In the thigh of a load-carrying exoskeleton, a 22 mm aluminium spindle turns inside a housing of 25 mm bore and 34 mm outside diameter. One cross part must limit that turn to 20° each way and keep the spindle from dropping out when the leg hangs. It sits in a 7.5 mm hole through the spindle and reaches into two opposite slots of the housing, 8 mm wide and 17.7 mm long. An M5 set screw comes up the spindle's axis to secure it, with its tip 3 mm from the hole's centre line. The stop must take 30 N m, and nothing may stand out of the housing. It works outdoors in grit and sweat, and 200 are needed a year.

Both jobs suit a plain round pin, pressed through the spindle. The 30 N m acts on two ends about 14 mm from the axis, so each end takes 1.05 kN. On a 7.53 mm pin that bends the free end to about 80 MPa. Wear against the slot ends matters more, so I use stainless 420, turned, hardened and then ground to size.

The diameter gives 0.03 mm of interference in the 7.5 mm hole and still passes the 8 mm slots at assembly. A length of 32 mm leaves each end 1 mm below the housing's surface. In the middle I turn a waist, 6 mm in diameter and 5.2 wide. The M5 screw stands in it, so the pin cannot creep sideways even if the press fit loosens. Both ends have 0.5 mm chamfers to start the pin in its hole.

The model, in CadQuery:

```python
"""Twist pin."""

import cadquery as cq

LEAD = 0.5
TWIST_HOLE = 7.5
TWIST_PIN, TWIST_WAIST = (TWIST_HOLE + 0.03, 32), (6, 5.2)  # hardened and pressed; a set screw stands in its waist


def ring(bore, d, t):
    return cq.Workplane("XY").circle(d / 2).circle(bore / 2).extrude(t)


d, length = TWIST_PIN
waist, width = TWIST_WAIST
pin = (
    cq.Workplane("XY")
    .cylinder(length, d / 2)
    .faces("|Z")
    .edges()
    .chamfer(LEAD)
    .cut(ring(waist, 2 * waist, width).translate((0, 0, -width / 2)))
)

result = pin
```
